We need a tyre that gives a light maze robot its grip on a smooth black floor. It sits on an aluminium hub with a barrel 24 mm in diameter and 19 mm long, between two flanges 28.5 mm in diameter. Fitted, it should run at 33 to 34 mm diameter.

Each wheel carries about 1.3 N in normal running and 50 N when someone leans on the robot. The motor can stall at 0.053 N m, which is more than the floor will hold, so expect wheelspin. The hub's fixing screw lies under the tyre: it has to come off and go back on by hand, without glue. Indoor use, 600 pieces a year, and very little money for tooling.

Grip, and removal without glue, call for a soft elastic sleeve. Silicone stretches over the 28.5 mm flange and returns to size. At 600 a year a simple compression mould with a core pin is enough: a weighed charge is pressed in a pot, and the parting lies where the tread ends.

The sleeve is 19 mm wide, to fill the space between the flanges. Its bore is 23 mm, 1 mm under the barrel. That 4 % stretch clamps it to the hub, and in normal running it only has to pass on the 1.3 N or so that the floor can hold.

I mould the outside at 33 mm. Stretching adds a little under 1 mm, so it runs within the 33 to 34 mm asked. The wall is 5 mm thick as moulded and stands well above the flanges, so that metal never meets the floor. Both outer edges are rounded by 0.6 mm.

The model, in CadQuery:

```python
"""Tyre."""

import cadquery as cq

WHEEL_D = 33
HUB_W = 21
FLANGE_T = 1
BARREL_D = 24
TREAD_W = HUB_W - 2 * FLANGE_T
TYRE_GRIP = 1  # the sleeve's bore is so much under the barrel; it is drawn as moulded, and stretching adds 0.8 to its outside
TYRE_EDGE = 0.6

result = (
    cq.Workplane("XY")
    .circle(WHEEL_D / 2)
    .extrude(TREAD_W)
    .edges("%CIRCLE")
    .fillet(TYRE_EDGE)
    .faces(">Z")
    .workplane()
    .hole(BARREL_D - TYRE_GRIP)
)
```
